Inside a strain wave reducer, a thin steel cup is bolted by its floor to an output hub. We need the piece that lies between the screw heads and the cup.

Requirements, with the inner face of the cup's boss as datum:
- The boss is 32 mm across with a 16 mm bore, and 4.3 mm thick. Outside it the floor is thin and flexes, so nothing may touch it there.
- Eight M3 screws pass through 3.5 mm holes on a 24 mm circle. Their heads are 5.5 mm across and 3 mm high. The hub's threads are 7 mm deep, behind a 0.2 mm friction shim.
- The joint passes 82 N m by friction alone, with 2.5 kN in each screw.
- An 8 mm tube runs through the middle. A turning shaft ends 13.7 mm above the datum.
- It runs in grease. 400 are needed a year.

The friction joint needs its whole face pressed, not eight spots. A bare screw head bears on 14 mm² of the boss: 2.5 kN gives 177 MPa there, and little between the screws. One ring under all eight heads spreads 20 kN over about 526 mm², or 38 MPa on average.

The ring copies the boss, 32 mm outside and 16 mm inside, so it never touches the flexing floor. The eight holes are 3.4 mm. At 2 mm thick it lets an M3 x 12 screw reach 5.5 mm into the hub, and the heads end 5 mm above the boss, well short of the shaft.

It is laser-cut from 304 sheet, which needs no plating that could flake into the grease. Tumbling takes off the burrs, which would otherwise hold the faces apart.

The part in build123d (millimetres):

```python
"""Flexspline washer."""

import math
from build123d import *

CLEAR = {2: 2.4, 2.5: 2.9, 3: 3.4, 4: 4.5, 5: 5.5, 6: 6.6, 8: 9}
FLEX_BOSS = 32
FLEX_BORE = 16
FLEX_PCD = 24
FLEX_SCREWS = 8
FLEX_WASHER_T = 2
HIGH = (Align.CENTER, Align.CENTER, Align.MAX)


def sin(degrees):
    return math.sin(math.radians(degrees))


def cos(degrees):
    return math.cos(math.radians(degrees))


def around(radius, count, start=0):
    return [(radius * cos(start + k * 360 / count), radius * sin(start + k * 360 / count)) for k in range(count)]


def disc(diameter, x=0, y=0):
    return Face(Wire.make_circle(diameter / 2, Plane((x, y, 0))))


def slab(face, z0, z1, mode=Mode.ADD, plane=Plane.XY):
    extrude(plane.offset(z0).location * face, amount=z1 - z0, dir=plane.z_dir, mode=mode)


def pocket(face, z0, z1, plane=Plane.XY):
    slab(face, z0, z1, Mode.SUBTRACT, plane)


def mouths(points, level, way, plane=Plane.XY):
    """Places at points of a plane's level, whose z looks out of the work: along the plane's z (way 1) or against it."""
    return [plane.location * Location((x, y, level), (0 if way > 0 else 180, 0, 0)) for x, y in points]


def drill(places, diameter, depth):
    with Locations(*places):
        Cylinder(diameter / 2, depth, align=HIGH, mode=Mode.SUBTRACT)


FLEX_HOLES = around(FLEX_PCD / 2, FLEX_SCREWS, 180 / FLEX_SCREWS)
thick = FLEX_WASHER_T

with BuildPart() as washer:
    slab(disc(FLEX_BOSS), 0, thick)
    pocket(disc(FLEX_BORE), 0, thick)
    drill(mouths(FLEX_HOLES, 0, -1), CLEAR[3], thick)

result = washer.part
```
